Two spring-loaded valves in the flat top of a vacuum pump's first stage vent surplus gas into the oil box. We need the part above them that bears their springs, limits their lift and turns back the oil thrown up with the gas.

Heights count from the flat face. The valves sit 26 mm apart in wells of 20 mm. Two M5 tapped holes, also 26 mm apart, lie 22 mm to one side. At rest each pad's back is 8 mm below the face, and its nipple ends 1.5 mm below. Pads may rise 3 mm, against bought M5 studs, 12 mm overall, set flush in your part's top.

The springs are 11.2 mm across, 21.5 mm free, 0.85 N/mm, and must start at 1.3 N. They beat twice a turn at 1,440 rpm.

An oil distributor begins 11.5 mm beyond one valve's axis, measured along the pair. Mineral oil, about 65 °C; 3,000 a year.

A start of 1.3 N means 1.5 mm of squeeze, so the springs are 20 mm long at rest and the roof's underside lies 12 mm above the face. Sheet of 1.5 mm then puts the ends of the flush 12 mm studs 1.5 mm above the face, which gives the 3 mm of lift.

The part is DC01 sheet, laser cut and bent twice by 90° into foot, riser and roof. The riser stands 2.2 mm clear of the wells, and the M5 heads clear its bend by 2.5 mm. The other three sides are open, so gas escapes sideways while oil strikes the roof.

A width of 44 mm covers both springs and stays 2.5 mm from the distributor. The roof reaches 6 mm past the wells.

At full lift the springs push with 2 × 4.5 × 0.85 = 7.7 N. Across the screw holes that gives 7.7 × 22 / (33 × 1.52² / 6) = 13 MPa. The pads' knocks come on top, but DC01 yields at 140 MPa or more.

CAD program (FreeCAD, mm):

```python
"""HV baffle."""

import FreeCAD as App
import Part
from FreeCAD import Vector

INCH = 25.4
SHEET, BAFFLE_RISE, BAFFLE_FOOT, BAFFLE_END = 0.06 * INCH, 12, 22, 16


def bent_strip(heel, step, end, low, high, half_width):
    """Sheet along a middle line in (y, z), bent at an inner radius of one thickness."""
    t = SHEET / 2
    outer = [(step + t, low - t), (step - t, high + t)]
    inner = [(step - t, low + t), (step + t, high - t)]
    outline = [
        (heel, low - t), outer[0], inner[1], (end, high - t),
        (end, high + t), outer[1], inner[0], (heel, low + t),
    ]
    points = [Vector(-half_width, y, z) for y, z in outline]
    profile = Part.Face(Part.makePolygon(points + points[:1]))
    strip = profile.extrude(Vector(2 * half_width, 0, 0))
    for radius, corners in ((2 * SHEET, outer), (SHEET, inner)):
        middles = [Vector(0, y, z) for y, z in corners]
        edges = [e for e in strip.Edges if any((e.CenterOfMass - m).Length < 1e-4 for m in middles)]
        strip = strip.makeFillet(radius, edges)
    return strip


BAFFLE_STEP, BAFFLE_HEEL = -13, -BAFFLE_FOOT - 8
HV_BAFFLE = (22, [-13, 13], [-13, 13])  # half width, screws, studs


def make_baffle(half_width, screws, studs):
    """A stepped roof over the valves, which bears their springs; the origin lies over their middle."""
    low, high = SHEET / 2, BAFFLE_RISE + SHEET / 2
    baffle = bent_strip(BAFFLE_HEEL, BAFFLE_STEP, BAFFLE_END, low, high, half_width)
    depth = BAFFLE_RISE + SHEET + 2
    holes = [Part.makeCylinder(2.75, depth, Vector(x, -BAFFLE_FOOT, -1)) for x in screws]
    holes += [Part.makeCylinder(2.5, depth, Vector(x, 0, -1)) for x in studs]
    return baffle.cut(holes)


result = make_baffle(*HV_BAFFLE)
Part.show(result)
```
